- The fixed abutment for the screw that tensions a compressor's drive belts by pulling the motor's slide.
- Datum: the screw's axis, at the face on which its head bears; y points to the head.
- It stands on a 5 mm steel subframe, whose top is 25 below the axis.
- Screw: M12, head 18 across flats. It turns in this part without moving along, held by the head on one side and two locknuts of 10.8 each on the other.
- The slide's own lug comes as near as y −39 at the end of its travel.
- The slide's plate, 12 thick and flat on the subframe, then lies beside this part: its edge runs along x −26 and reaches y 3.
- Load: 1,200 N along the screw, toward −y.
- A spanner must reach the head from the side door.
- 400 a year, in warm, slightly oily air.

The load is small but acts 25 mm above the weld, so thickness counts. A flat block, 40 wide and 12 thick, bears 1,200 × 25 / (40 × 12² / 6) = 31 MPa at its foot. At half the thickness it would still bend only 0.04 mm, which nobody feels at the spanner, but the stress would be four times as high: 125 MPa, over half of S235's yield strength, with little left for a screw that is pulled too hard.

More thickness would cost travel: 12 mm and two locknuts leave 5.4 mm to the slide's lug at its nearest.

The hole is 12.5, so the screw turns freely. The block ends 16 above the axis, which leaves nearly 10 mm of metal over the hole and a full face for the head.

It is laser cut from S235 plate and welded to the subframe, with no bend and no thread. The slide's plate passes 6 mm from its side, so the fillet weld there has legs of 4 mm at most.

The part in FreeCAD (millimetres):

```python
"""Tension lug."""

import FreeCAD as App
import Part
from FreeCAD import Vector

Y, ORIGIN = Vector(0, 1, 0), Vector(0, 0, 0)
JACK_H = 25
JACK_LUG_T = 12

lug = Part.makeBox(40, JACK_LUG_T, JACK_H + 16, Vector(-20, -JACK_LUG_T, -JACK_H))
lug = lug.cut(Part.makeCylinder(12.5 / 2, JACK_LUG_T, ORIGIN, -Y))

result = lug
Part.show(result)
```
